We need the anvil of a screw nutcracker: the crossbar on which the nut lies. The datum is the point where the screw's vertical axis crosses the bar's mid-height.

It spans two posts, 20 mm wide, whose inner faces are 102 mm either side of the datum. Each has a round-ended mortise, 10 mm wide, 18 mm tall and 16 mm deep, centred on mid-height. The screw's flat tip, 9 mm across, comes down on the axis but may wander 1.8 mm. The bar above has its underside at +61 mm, and a 45 mm walnut must go in between. The basket's rim is at -99 mm; leave 85 mm free above it so that the liner comes out.

Ordinary nuts need 500 N, a rare one 800 N. Nuts must not roll off. The look is turned wood, indoors. Make 3,000 a year.

Beech, 20 mm square, leaves 51 mm above the bar for the nut and 89 mm below it for the liner. Each end has a tenon of 9.9 × 17.9 mm, 15.5 mm long, with 0.1 mm for glue. Its flat cheeks stop the bar from rolling under an off-centre nut.

A ball cutter sinks the dimple: 10 mm radius, 2.5 mm deep, so 13.2 mm wide. The tip's edge can reach 4.5 + 1.8 = 6.3 mm from the axis and still lands inside the 6.6 mm half-width.

Two turned beads give the style, 40 mm either side of the middle. They cost strength: the necks beside them are about 15 mm across. With the ends taken as free, 400 N × 66 mm = 26.4 N m gives about 77 MPa at 800 N. Beech bears about 105 MPa, so the grain must run straight along the bar.

CAD program (FreeCAD, mm):

```python
"""Lower bar."""

import math

import FreeCAD as App
import Part
from FreeCAD import Vector

WALL_R = 122  # to the outer faces of slats and posts
GLUE = 0.1
SQUARE, EDGE = 20, 1  # the planed stock of posts and bars
CORNER_R = 14  # a turned shape runs out here, past the corners of the square
POST_X = WALL_R - SQUARE / 2
BAR_L = 2 * POST_X - SQUARE
BAR_BEAD_X = 40
BAR_BEAD = (17, 14.5, 8, 30)
NECK_R = 2  # the hollow on each side of a bead
MORTISE_W = 10
MORTISE_H = 18
TENON_W, TENON_H, TENON_L, TENON_CHAMFER = MORTISE_W - GLUE, MORTISE_H - GLUE, 15.5, 0.5
DIMPLE_R, DIMPLE_DEPTH = 10, 2.5


def bead_waste(at, bead_d, neck_d, width, length):
    """What is turned away to leave a bead between two tapers; x along the piece, y the radius."""
    rise = (bead_d - neck_d) / 2
    bead_r = ((width / 2) ** 2 + rise**2) / (2 * rise)
    center = Vector(0, bead_d / 2 - bead_r, 0)
    neck = Vector(width / 2, neck_d / 2, 0)
    corner = Vector(length / 2, CORNER_R, 0)

    # the hollow touches both the bead and the taper
    along = (corner - neck).normalize()
    offset = neck + Vector(-along.y, along.x, 0) * NECK_R - center
    b = offset.dot(along)
    t = -b + math.sqrt(b**2 - offset.dot(offset) + (bead_r + NECK_R) ** 2)
    hollow = center + offset + along * t
    on_taper = neck + along * t
    on_bead = center + (hollow - center) * (bead_r / (bead_r + NECK_R))
    bottom = hollow + (on_taper + on_bead - hollow * 2).normalize() * NECK_R

    def left(p):
        return Vector(-p.x, p.y, 0)

    profile = Part.Wire(
        [
            Part.Arc(left(on_bead), Vector(0, bead_d / 2, 0), on_bead).toShape(),
            Part.Arc(on_bead, bottom, on_taper).toShape(),
            Part.LineSegment(on_taper, corner).toShape(),
            Part.LineSegment(corner, left(corner)).toShape(),
            Part.LineSegment(left(corner), left(on_taper)).toShape(),
            Part.Arc(left(on_taper), left(bottom), left(on_bead)).toShape(),
        ]
    )
    waste = Part.Face(profile).revolve(Vector(0, 0, 0), Vector(1, 0, 0), 360)
    return waste.translated(Vector(at, 0, 0))


def bar_blank():
    end = BAR_L / 2 + TENON_L
    y, z = TENON_W / 2, (TENON_H - TENON_W) / 2
    slot = Part.Wire(
        [
            Part.LineSegment(Vector(-end, y, -z), Vector(-end, y, z)).toShape(),
            Part.Arc(
                Vector(-end, y, z), Vector(-end, 0, TENON_H / 2), Vector(-end, -y, z)
            ).toShape(),
            Part.LineSegment(Vector(-end, -y, z), Vector(-end, -y, -z)).toShape(),
            Part.Arc(
                Vector(-end, -y, -z), Vector(-end, 0, -TENON_H / 2), Vector(-end, y, -z)
            ).toShape(),
        ]
    )
    tenons = Part.Face(slot).extrude(Vector(2 * end, 0, 0))
    end_edges = [e for e in tenons.Edges if abs(e.CenterOfMass.x) > end - 0.01]
    tenons = tenons.makeChamfer(TENON_CHAMFER, end_edges)

    bar = Part.makeBox(BAR_L, SQUARE, SQUARE, Vector(-BAR_L / 2, -SQUARE / 2, -SQUARE / 2))
    long_edges = [e for e in bar.Edges if abs(e.CenterOfMass.x) < 0.01]
    bar = bar.makeFillet(EDGE, long_edges).fuse(tenons).removeSplitter()
    for x in (-BAR_BEAD_X, BAR_BEAD_X):
        bar = bar.cut(bead_waste(x, *BAR_BEAD))
    return bar


dimple = Part.makeSphere(DIMPLE_R, Vector(0, 0, SQUARE / 2 - DIMPLE_DEPTH + DIMPLE_R))

result = bar_blank().cut(dimple)
Part.show(result)
```
